Under the chin of a toy mouse, a small acetal roller turns between the two cheeks of an ABS fork. It needs an axle that also stays in the fork for good.
- Cheeks: 1.2 mm thick, 4.7 mm apart and 7.1 mm over their outer faces, each with a 1.6 mm hole.
- Roller: 4.4 mm wide, bore 1.7 mm.
- Load: 60 N in the worst case, when a cat steps on the toy's head.
- Either end may stand out by 0.6 mm at most, because the belly's edge is close.
- Fitted on a bench press before the fork goes into the toy. The cheeks are plastic and can't support a hard blow or a swelling shank.
- 100,000 a year.

With 60 N spread over the roller, the pin bends between the cheeks. At 1.5 mm across it sees about 55 N mm, or 170 MPa, which headed C10C steel carries. It also leaves 0.1 mm of play in the cheeks and 0.2 mm in the roller.

A solid rivet's shank can swell or bend while its end is headed, and the ABS can't confine it. The far end is therefore hollow, with a bore of 1.1 mm that reaches 0.3 mm into the cheek. Only this thin tube rolls over, into a rim 2.2 mm across and 0.25 mm high, while the shank stays straight.

The other end has a domed head, 2 mm across and 0.5 mm high, within the 0.6 mm allowed. Cold heading makes head and hollow end from wire at this volume with hardly any waste.

CAD program (FreeCAD, mm):

```python
"""Roller pin."""

import math
import FreeCAD as App
import Part
from FreeCAD import Vector

CHEEK_X = 2.35
CHEEK_THICK = 1.2
ROLLER_PIN_D, ROLLER_PIN_HEAD = 1.5, (2, 0.5)
ROLLER_PIN_HOLLOW, ROLLER_PIN_RIM = (1.1, 0.3), (2.2, 0.25)  # the far end's bore and its depth in the cheek; the rolled rim's diameter and height
ROLLER_PIN_LENGTH = 2 * (CHEEK_X + CHEEK_THICK)


def turned(*profile):
    """A solid of revolution about z from (radius, z) corners."""
    points = [Vector(x, 0, z) for x, z in profile]
    face = Part.Face(Part.makePolygon(points + points[:1]))
    return face.revolve(Vector(0, 0, 0), Vector(0, 0, 1), 360)


def roller_pin_profile(riveted=True):
    """A semi-tubular rivet: its hollow end rolls over before the shank, which the plastic cheeks can't confine, swells or bends."""
    r, (head, high), long = ROLLER_PIN_D / 2, ROLLER_PIN_HEAD, ROLLER_PIN_LENGTH
    hollow, sunk, rim, thick, edge = ROLLER_PIN_HOLLOW[0] / 2, ROLLER_PIN_HOLLOW[1], ROLLER_PIN_RIM[0] / 2, ROLLER_PIN_RIM[1], 0.1
    dome = [(r, 0), (head / 2, 0), (head / 2, high - 0.25), (head / 2 - 0.3, high), (0, high)]
    rolled = [(hollow, thick - edge), (hollow + edge, thick), (rim - edge, thick), (rim, thick - edge), (rim, 0), (r, 0)]
    spare = turned((hollow, 0), *rolled[:-1]).Volume / (math.pi * (r**2 - hollow**2))  # the length of tube that becomes the rim
    tail = [(0, -sunk), (hollow, -sunk), *(rolled if riveted else [(hollow, spare), (r - edge, spare), (r, spare - edge)])]
    return *((x, -long - z) for x, z in tail), *dome


riveted = True

pin = turned(*roller_pin_profile(riveted))

result = pin
Part.show(result)
```
